This is one side of a box beam that runs the length of a 50 t workshop cart. Heights are from the floor, lengths from the beam's middle. The deck lies on its top edge at 784 mm, and the cart's end plates close it at 2744 mm each way. From 1200 mm outward, everything below 560 mm must stay free for wheels, axles and a cabinet. Between them, three battery bearers meet it with undersides at 116 mm, the outer two reaching to 805 mm. A 48.3 mm conduit passes through squarely, 800 mm towards one end, centred at 330 mm. Flanges 16 mm thick close the beam, 148 mm wide between the sides at the top and 210 mm wide, folded, below. The beam takes 175 kN m in the middle and up to 150 kN m at 1425 mm, shared by two such sides. We need 60 a year.

The beam can be deep only between the wheels, so the plate is cut to that shape: 668 mm deep in the middle, 200 mm at the ends, joined by slopes of 55 degrees. It is laser-cut from 16 mm S355, which costs no tooling. Counted without its flanges, the middle sees 87.5 kN m on 16 × 668² / 6 mm³, or 74 MPa. The shallow ends need the flanges: two sides and both flanges together have a modulus of about 705 cm³ there, so 150 kN m gives about 210 MPa.

The corners of the lower edge have radii of 50 and 66 mm, so a 16 mm flange can follow them with the same 50 mm inside radius at every fold. The belly stays straight past 805 mm, which gives the outer bearers their full seat. The conduit hole is 51 mm, centred slightly high, so the tube slides through and rests on the bottom of the hole for welding.

The model, in build123d:

```python
"""Pierced web."""

import math
from build123d import *

LENGTH = 5500
HEIGHT = 800
PLATE = 16
END_T = 6
UNDER = HEIGHT - PLATE
FRAME_L = LENGTH - 2 * END_T
SEAM_Y = 800
CHARGE_Z = 330
BEAM_DEPTH = 200
BELLY_Z, BELLY_Y, HAUNCH_ANGLE, HAUNCH_R = 116, 840, 55, 50
LEDGE_Z = UNDER - BEAM_DEPTH
HAUNCH_Y = BELLY_Y + (LEDGE_Z - BELLY_Z) / math.tan(math.radians(HAUNCH_ANGLE))
CONDUIT = (48.3, 3.2)
WEB_CONDUIT_HOLE = 51


def outline(*corners, plane=Plane.XY):
    """A closed sketch through corners (x, y), or (x, y, radius) where they are rounded."""
    with BuildSketch(plane) as sketch:
        Polygon(*[corner[:2] for corner in corners], align=None)
        for x, y, radius in (corner for corner in corners if len(corner) == 3):
            fillet(sketch.vertices().sort_by_distance((x, y, 0))[0], radius)
    return sketch.sketch


def both_halves(*corners):
    """The corners of the right half of an outline, followed by those of the left."""
    return [*corners, *((-c[0], *c[1:]) for c in reversed(corners))]


BEAM_SOFFIT = [(BELLY_Y, BELLY_Z, HAUNCH_R), (HAUNCH_Y, LEDGE_Z, HAUNCH_R + PLATE), (FRAME_L / 2, LEDGE_Z)]


def make_beam_web():
    with BuildPart() as web:
        extrude(outline(*both_halves(*BEAM_SOFFIT, (FRAME_L / 2, UNDER))), PLATE)
    return web.part


with BuildPart() as web:
    add(make_beam_web())
    with Locations((SEAM_Y, CHARGE_Z + (WEB_CONDUIT_HOLE - CONDUIT[0]) / 2)):
        Hole(WEB_CONDUIT_HOLE / 2)

result = web.part
```
